- Carries a drone's battery, 200 × 130 × 90 mm and 75 N, in and out of its bay. At full thrust the load is 2.8 times that with the 15 kg payload aboard, and about 5.3 times without it.
- Datum: bay centre; it slides out toward +y.
- Edges run in two rails with grooves 2.2 mm high. The groove floors are at x ±77.5 and the lips at ±74.5. The grooves end at y 99.
- Pushed home, it stops against two pillars with faces at y −118.
- Two spring plungers with M6 bodies lock it at (±81, 118). Each has a hexagon 8 mm across flats above and a nut 10 mm across flats below.
- A pawl hangs underneath on two countersunk M2.5 screws at (0, −87) and (0, −80). Nothing may stand up under the battery.
- The battery is strapped down with 20 mm straps. A finger pulls the tray out.
- 200 a year; dust and spray mist.

The grooves ask for a flat edge just under 2.2 mm, so the tray is 2 mm carbon twill plate, routed. Its width of 154.6 mm leaves 0.2 mm at each side.

The plungers sit outside the rails' grooves, so the front widens into two ears, 178 mm across. They start beyond y 99 and never meet the grooves. The tray is 244 mm long, from the rear pillars to y 126.

Slots of 3 × 26 mm take the straps. They stand in seven columns a side, from x 22 to 70, so the outermost lie just clear of the battery's 65 mm half-width and smaller packs can be held too. They also save weight. No strap may cross in the two rear rows, at y −94 and −56: the pawl lies under the tray from y −91 to −40, and a strap there would jam it or hold it up, so that the tray could slide right out. The four rows from y −19 forward are clear. The strip down the middle stays solid for the pawl, whose screws must be sunk flush. The countersinks are 5.6 mm wide, because the cone of an M2.5 head needs 5.5 mm: in a countersink only as wide as the head's own 4.7 mm rim, it would stand up to 0.4 mm proud under the battery. That leaves 0.55 mm of plate below the cone.

At the front, a slot of 26 × 8 mm takes a fingertip. The upper rim has a 0.5 mm chamfer, which eases the edge into the grooves and is kinder to hands. The lower rim, by which hands carry the tray, is broken by 0.3 mm, and the edges of the finger slot and the strap slots by as much on both faces, because routed carbon with square edges cuts fingers and frays straps.

The part in build123d (millimetres):

```python
"""Tray."""

from build123d import *

M25_CLEAR = 2.7
COUNTERSINK_D = 5.6  # the cone of an M2.5 head needs 5.5
PLATE = 2
SLOT_L = 26
ROW_PITCH = 37.5
SIDE_PILLAR_T = 7
SIDE_PILLAR_X = 83.5
REAR_PILLAR_T = 6
REAR_PILLAR_Y = -121
FLOOR_WINDOW_L = 200
RAIL_OUT = SIDE_PILLAR_X - SIDE_PILLAR_T / 2
RAIL_WALL = 2.5
TRAY_PLAY = 0.2
TRAY_HALF = RAIL_OUT - RAIL_WALL - TRAY_PLAY
TRAY_BACK, TRAY_FRONT = REAR_PILLAR_Y + REAR_PILLAR_T / 2, 126
TRAY_EAR_X, TRAY_EAR_Y, TRAY_R, TRAY_EDGE = 89, 108, 7, 0.5
TRAY_SLOT_W, TRAY_SLOT_X, TRAY_PITCH, TRAY_COLUMNS, TRAY_ROWS = 3, 22, 8, 7, 6
TRAY_GRIP_W, TRAY_GRIP_Y = 8, 114
EDGE_BREAK = 0.3  # on the lower rim and all round every slot on both faces, to spare fingers and straps
TRAY_OUT = 140  # here a pawl under the tray meets the end of the floor's window, until a finger lifts it
PAWL_L = 51
PAWL_SCREWS = (4, 11)
PAWL_Y = FLOOR_WINDOW_L / 2 - TRAY_OUT - PAWL_L
PLUNGER_X = 81
PLUNGER_Y = 118
PLUNGER_HOLE = 6.2
BOTH = (1, -1)
PLUNGERS = [(s * PLUNGER_X, PLUNGER_Y) for s in BOTH]
PAWL_POINTS = [(0, PAWL_Y + y) for y in PAWL_SCREWS]


def outline(corners):
    """A face through corners (x, y) or (x, y, radius)."""
    with BuildSketch(mode=Mode.PRIVATE) as shape:
        with BuildLine():
            Polyline(*[c[:2] for c in corners], close=True)
        make_face()
        for x, y, radius in (c for c in corners if len(c) == 3):
            fillet(shape.vertices().sort_by_distance((x, y, 0))[0], radius)
    return shape.sketch


def holes(points, d, z=0):
    with Locations([(x, y, z) for x, y in points]):
        Hole(d / 2)


side = [(TRAY_HALF, TRAY_BACK, TRAY_R), (TRAY_HALF, TRAY_EAR_Y - 4, 4), (TRAY_EAR_X, TRAY_EAR_Y + 2, 4), (TRAY_EAR_X, TRAY_FRONT, TRAY_R)]
rim = outline(side + [(-x, y, r) for x, y, r in reversed(side)])
middle = TRAY_SLOT_X + TRAY_PITCH * (TRAY_COLUMNS - 1) / 2
with BuildPart() as tray:
    with BuildSketch():
        add(rim)
        with Locations((middle, 0), (-middle, 0)):
            with GridLocations(TRAY_PITCH, ROW_PITCH, TRAY_COLUMNS, TRAY_ROWS):
                SlotOverall(SLOT_L, TRAY_SLOT_W, rotation=90, mode=Mode.SUBTRACT)
        with Locations((0, TRAY_GRIP_Y)):
            SlotOverall(SLOT_L, TRAY_GRIP_W, mode=Mode.SUBTRACT)
    extrude(amount=PLATE)
    chamfer(tray.faces().sort_by(Axis.Z)[-1].outer_wire().edges(), TRAY_EDGE)
    bottom, *_, top = tray.faces().sort_by(Axis.Z)
    chamfer([*bottom.edges(), *[e for wire in top.inner_wires() for e in wire.edges()]], EDGE_BREAK)
    holes(PLUNGERS, PLUNGER_HOLE)
    with Locations([(x, y, PLATE) for x, y in PAWL_POINTS]):
        CounterSinkHole(M25_CLEAR / 2, COUNTERSINK_D / 2, counter_sink_angle=90)

result = tray.part
```
